The floor cables and air hoses of a bench robot enter through the cover on the back of its base, 3,000 a year. With the base's turning axis and the floor as datum, it closes an opening 88 mm wide, from 14 to 136 mm high with 10 mm corners, in a face 98 mm behind the axis, 99 mm wide at the bottom and 96 mm at the top, from 10 to 140 mm high with 14 mm upper corners, on M4 threads at (±39.5, 20), (±41.5, 70) and (±39.5, 130) mm; inside, a 60 mm wide motor reaches back to 116.7 mm between heights of 39 and 135 mm, and under it its mounting plate reaches back to 117.4 mm between heights of 35 and 39 mm, and its belt pulley to 103.6 mm between heights of 22 and 35 mm. It carries a power socket (42.9 mm flange, 38.1 mm body, holes 34.9 mm apart), a signal socket (26, 20 and 19.8 mm), both with 12 mm behind the flange plus leads, an M12 user socket, an M12 button, two M5 air fittings and a battery 16 mm thick and 28 mm long; plugs are pushed and pulled by hand, and IP40 applies.

The motor decides this cover's shape. On a panel at 132 mm, the power socket's body would end at 120 mm, only 3.3 mm from the motor, and its leads could not turn. Two square turrets carry the sockets out to 152 mm, which leaves 23 mm behind the power socket.

The many levels suit pressure die casting in A380. Side walls are 2.5 mm; panel and turret tops are 4 mm, because they hold threads and take the force of the plugs. Everything draws along one direction, with draft on walls and turrets.

Six M4 screws sit in recesses 11 mm deep and pass through columns to the joint, so their heads don't stand in the way of plugs. A 4 mm pad inside takes the battery's clip; the battery comes out with the cover and can be changed on the bench. The joint face is milled, and socket bores and connector threads are cut from the rear.

The part in build123d (millimetres):

```python
"""Rear cover."""

import math
from functools import cache
from typing import NamedTuple
from build123d import *

SKIN = 2.5  # die-cast covers
PANEL = 4  # where a cover carries connectors
STOCK = 1.2  # on cast faces that are machined
LEAD_IN = 0.5
TRAVEL = 1.5  # a motor slides this far each way to tighten its belt
PITCH = {2: 0.4, 2.5: 0.45, 3: 0.5, 4: 0.7, 5: 0.8, 12: 1}
CLEARANCE = {2: 2.4, 2.5: 2.9, 3: 3.4, 4: 4.5, 5: 5.5}
WASHER = {3: (3.2, 7, 0.5), 4: (4.3, 9, 0.8)}  # ISO 7089: bore, outside, thickness
DRILL_POINT = math.tan(math.radians(20))


def sign(up):
    return -1 if up[0] == "-" else 1


def spot(axis, u, v, level):
    return Vector({"x": (level, u, v), "y": (u, level, v), "z": (u, v, level)}[axis[-1]])


def facing(up, at, level, across=(1, 0)):
    """The place whose z points along up and whose x points along across."""
    return Plane(spot(up, *at, level), spot(up, *across, 0), spot(up, 0, 0, sign(up))).location


def rect(u0, u1, v0, v1, r):
    return [(u0 + r, v0 + r, r), (u1 - r, v0 + r, r), (u1 - r, v1 - r, r), (u0 + r, v1 - r, r)]


def polar(at, r, angle):
    return at[0] + r * math.cos(math.radians(angle)), at[1] + r * math.sin(math.radians(angle))


def both(points):
    """Points and their mirror images across u = 0."""
    return [(side * u, v) for side in (-1, 1) for u, v in points]


def both_v(points):
    return [(u, side * v) for side in (-1, 1) for u, v in points]


def arcs(chain, inset=0):
    """Start, middle and end of each arc of a chain; straight tangents join them."""
    ways = [math.degrees(math.atan2(b[1] - a[1], b[0] - a[0]) - math.acos((a[2] - b[2]) / math.dist(a[:2], b[:2])))
        for a, b in zip(chain, chain[1:] + chain[:1])]
    found = []
    for k, (u, v, r) in enumerate(chain):
        sweep = (ways[k] - ways[k - 1]) % 360 - 360 * (r < 0)
        found.append([polar((u, v), r - inset, ways[k - 1] + sweep * part) for part in (0, 0.5, 1)])
    return found


def outline(chain, axis="z", level=0, inset=0):
    bows = [[spot(axis, *p, level) for p in arc] for arc in arcs(chain, inset)]
    return Wire([edge for a, b in zip(bows, bows[1:] + bows[:1]) for edge in (Edge.make_three_point_arc(*a), Edge.make_line(a[2], b[0]))])


def prism(chain, axis, *levels, rounds=()):
    """A chain drawn through levels, each a number or (level, inset); rounds lists (level, edge radius)."""
    body = Solid.make_loft([outline(chain, axis, *(h if isinstance(h, tuple) else (h,))) for h in levels], ruled=True)
    for level, r in rounds:
        body = body.fillet(r, body.edges().filter_by_position(Axis((0, 0, 0), spot(axis, 0, 0, 1)), level - 0.01, level + 0.01))
    return body


def turned(axis, profile, at=(0, 0)):
    """A closed profile of (r, level) or (r, level, corner radius) revolved about an axis through at."""
    corners = [spot(axis, at[0] + p[0], at[1], p[1]) for p in profile]
    face = Face(Wire.make_polygon(corners))
    for p, corner in zip(profile, corners):
        if len(p) > 2:
            face = face.fillet_2d(p[2], [face.vertices().sort_by_distance(corner)[0]])
    return Solid.revolve(face, 360, Axis(spot(axis, *at, 0), spot(axis, 0, 0, 1)))


def stepped(axis, *steps, at=(0, 0)):
    """A stepped round from level, diameter, level, diameter, ..., level."""
    walls = [(d / 2, h) for k, d in enumerate(steps[1::2]) for h in (steps[2 * k], steps[2 * k + 2])]
    return turned(axis, [(0, steps[0]), *walls, (0, steps[-1])], at)


def bow(axis, at, r, first, last, width, level, other):
    """A curved slot about at, whose round ends have their centres at the angles first and last."""
    sides = [[polar(at, r + way * width / 2, angle) for angle in (first, (first + last) / 2, last)] for way in (1, -1)]
    ends = [[polar(polar(at, r, angle), width / 2, angle + way * turn) for turn in (0, 90, 180)] for angle, way in ((first, -1), (last, 1))]
    rim = Wire([Edge.make_three_point_arc(*[spot(axis, *p, level) for p in arc]) for arc in sides + ends])
    return Solid.extrude(Face(rim), spot(axis, 0, 0, other - level))


def bosses(points, r, axis, *levels, spine, flare=2):
    """Screw bosses, each tied by a rib to the wall that lies away from the line spine."""
    (u0, v0), (u1, v1) = spine
    found = []
    for u, v in points:
        t = min(max(((u - u0) * (u1 - u0) + (v - v0) * (v1 - v0)) / math.dist(*spine) ** 2, 0), 1)
        away = math.degrees(math.atan2(v - v0 - t * (v1 - v0), u - u0 - t * (u1 - u0)))
        found.append(prism([(u, v, r), (*polar((u, v), 26, away), r + flare)], axis, *levels))
    return found


class Cut(NamedTuple):
    """One machined feature, cut from the side up, between the levels top and floor.
    face and pocket take a chain (with d, an island of that diameter stays at along);
    seat, spigot, bore, spot, drill, ream, tap and slot take centres and a diameter;
    notch takes its inner and outer end and a width; track takes a centre, a width, and as along its radius and end angles."""
    kind: str
    up: str
    top: float
    floor: float
    at: list
    d: float = 0
    along: tuple = (0, 1)


class Bolts(NamedTuple):
    """A pattern of screws whose heads look along up and bear on the level seat; over a slot or a terminal each has a washer."""
    size: float
    length: float
    up: str
    seat: float
    at: list
    standard: str = "ISO4762"
    washer: bool = False

    @property
    def lift(self):
        return WASHER[self.size][2] if self.washer else 0

    def clear(self, face):
        """Clearance holes, drilled from the mating face."""
        return Cut("drill", flipped(self.up), face, self.seat + sign(self.up), self.at, CLEARANCE[self.size])

    def through(self, face):
        """Clearance holes, drilled from the head's side."""
        return Cut("drill", self.up, self.seat, face - sign(self.up), self.at, CLEARANCE[self.size])

    def sunk(self, top, d):
        return Cut("spot", self.up, top, self.seat, self.at, d)

    def slots(self, face, along):
        return Cut("slot", self.up, self.seat, face - sign(self.up) * 0.5, self.at, CLEARANCE[self.size], along)

    def tapped(self, face):
        return Cut("tap", self.up, face, self.seat - sign(self.up) * (self.length - self.lift + 2 * PITCH[self.size]), self.at, self.size)

    def places(self, frame):
        return [frame * facing(self.up, at, self.seat) for at in self.at]


def flipped(up):
    return ("+" if sign(up) < 0 else "-") + up[1]


def cutters(cut):
    """The solids that a feature takes away."""
    kind, up, top, floor, at, d, along = cut
    s, r = sign(up), d / 2
    if kind in ("face", "pocket"):
        return [prism(at, up, floor, top) - stepped(up, floor, d, top, at=along) if d else prism(at, up, floor, top)]
    if kind == "slot":
        return [prism([(u + way * along[0], v + way * along[1], r) for way in (-TRAVEL, TRAVEL)], up, floor, top) for u, v in at]
    if kind == "notch":
        return [prism([(*end, r) for end in at], up, floor, top)]
    if kind == "track":
        return [bow(up, at[0], *along, d, floor, top)]
    if kind == "spigot":
        profile = [(r, floor), (r + 4, floor), (r + 4, top), (r - LEAD_IN, top), (r, top - s * LEAD_IN)]
    elif kind == "seat":
        profile = [(0, floor), (r, floor), (r, top - s * LEAD_IN), (r + LEAD_IN, top), (0, top)]
    elif kind == "tap":
        core, deep = (d - PITCH[d]) / 2, floor - s * 2 * PITCH[d]
        profile = [(0, deep - s * core * DRILL_POINT), (core, deep), (core, floor), (r, floor), (r, top), (0, top)]
    elif kind == "ream":
        core, deep = round(d - 0.2, 1) / 2, floor - s * 0.6
        profile = [(0, deep - s * core * DRILL_POINT), (core, deep), (core, floor), (r, floor), (r, top), (0, top)]
    elif kind == "drill":
        profile = [(0, floor - s * r * DRILL_POINT), (r, floor), (r, top), (0, top)]
    else:
        profile = [(0, floor), (r, floor), (r, top), (0, top)]
    return [turned(up, profile, centre) for centre in at]


def faced(up, level):
    return Cut("face", up, level + sign(up) * 3 * STOCK, level, rect(-400, 400, -400, 400, 10))


BASE_PARTING = 10
BOX_X, BOX_TOP, BOX_R = 98, 140, 14
REAR_X = 132
REAR = rect(-48, 48, BASE_PARTING, BOX_TOP, BOX_R)
REAR_BOLTS = Bolts(4, 30, "+x", 121, both([(39.5, 20), (41.5, 70), (39.5, 130)]))


class Socket(NamedTuple):
    neck: float
    flange: float
    spacing: float
    nose: float
    high: float

    def holes(self, at=(0, 0)):
        return [(at[0] + u, at[1] + v) for u, v in both(both_v([(self.spacing / 2, self.spacing / 2)]))]


BUTTON_AT, USER_AT, AIR_AT = (-27, 113), (-33, 86), [(-33, 36), (-25, 26)]
POWER_AT, SIGNAL_AT = (17, 99), (17, 47)
POWER_SOCKET, SIGNAL_SOCKET = Socket(38.1, 42.9, 34.9, 37, 15), Socket(20, 26, 19.8, 22, 22)  # MIL-DTL-26482 shell 24, and M23
SOCKETS = [(POWER_AT, POWER_SOCKET), (SIGNAL_AT, SIGNAL_SOCKET)]
SOCKET_FLANGE, TURRET_X = 2.5, 152  # the sockets stand on turrets, which make room behind them for their leads
SOCKET_BOLTS = Bolts(3, 6, "+x", TURRET_X + SOCKET_FLANGE, [hole for at, socket in SOCKETS for hole in socket.holes(at)])
BATTERY_AT = (-2, 24)
PANEL_X = REAR_X - PANEL
CLIP_POST = 4
CLIP_T = 1.2
CLIP_HOLE = 13.5
CLIP_BOLT = Bolts(3, 6, "-x", PANEL_X - CLIP_POST - 2 * CLIP_T, [(BATTERY_AT[0], BATTERY_AT[1] + CLIP_HOLE)], "ISO7380")


def turrets(top, inset=0):
    squares = [rect(u - half, u + half, v - half, v + half, 7) for (u, v), socket in SOCKETS for half in [socket.flange / 2 + SKIN]]
    return [prism(square, "x", (PANEL_X - 0.5, inset - 0.6), (top, inset), rounds=[(top, 1.5)]) for square in squares]


@cache
def rear_cover_skin():
    with BuildPart() as cover:
        add(prism(REAR, "x", BOX_X - STOCK, (REAR_X, 0.6), rounds=[(REAR_X, 3)]))
        add(turrets(TURRET_X))
    return cover.part


@cache
def rear_cover_notches():
    return bosses(REAR_BOLTS.at, 4.5, "x", (REAR_BOLTS.seat, 0), (REAR_X + 1, -0.4), spine=((0, 55), (0, 100)))


@cache
def rear_cover_room():
    """The inside."""
    with BuildPart() as room:
        add(prism(REAR, "x", (BOX_X - STOCK - 1, SKIN), (PANEL_X, SKIN + 1), rounds=[(PANEL_X, 1.5)]))
        add(turrets(TURRET_X - PANEL, SKIN))
        add(prism([(*BATTERY_AT, 2), (*CLIP_BOLT.at[0], 3.2)], "x", (PANEL_X - CLIP_POST, 0.2), PANEL_X + 1), mode=Mode.SUBTRACT)
        add(bosses(REAR_BOLTS.at, 4.9, "x", BOX_X - 4, (REAR_X, -0.5), spine=((0, 55), (0, 100)), flare=-4), mode=Mode.SUBTRACT)
        add(bosses(REAR_BOLTS.at, 6.8, "x", REAR_BOLTS.seat - 3, (REAR_X, -0.4), spine=((0, 55), (0, 100))), mode=Mode.SUBTRACT)
    return room.part


REAR_CUTS = [
    faced("-x", BOX_X),
    REAR_BOLTS.clear(BOX_X),
    CLIP_BOLT.tapped(PANEL_X - CLIP_POST),
    *[Cut("bore", "+x", TURRET_X, TURRET_X - PANEL - 0.5, [at], socket.neck + 0.2) for at, socket in SOCKETS],
    Cut("tap", "+x", TURRET_X, TURRET_X - PANEL - 2, SOCKET_BOLTS.at, SOCKET_BOLTS.size),
    *[Cut("tap", "+x", REAR_X, PANEL_X - 2, centres, d) for centres, d in (([BUTTON_AT, USER_AT], 12), (AIR_AT, 5))],
]
blank = rear_cover_skin() - rear_cover_room() - rear_cover_notches()
cuts = REAR_CUTS

with BuildPart() as piece:
    add(blank)
    for stage in (("face", "pocket"), ("bore", "spot"), ("seat", "spigot", "slot", "track", "notch"), ("drill", "ream", "tap")):
        if solids := [solid for cut in cuts if cut.kind in stage for solid in cutters(cut)]:
            add(solids, mode=Mode.SUBTRACT)

result = piece.part
```
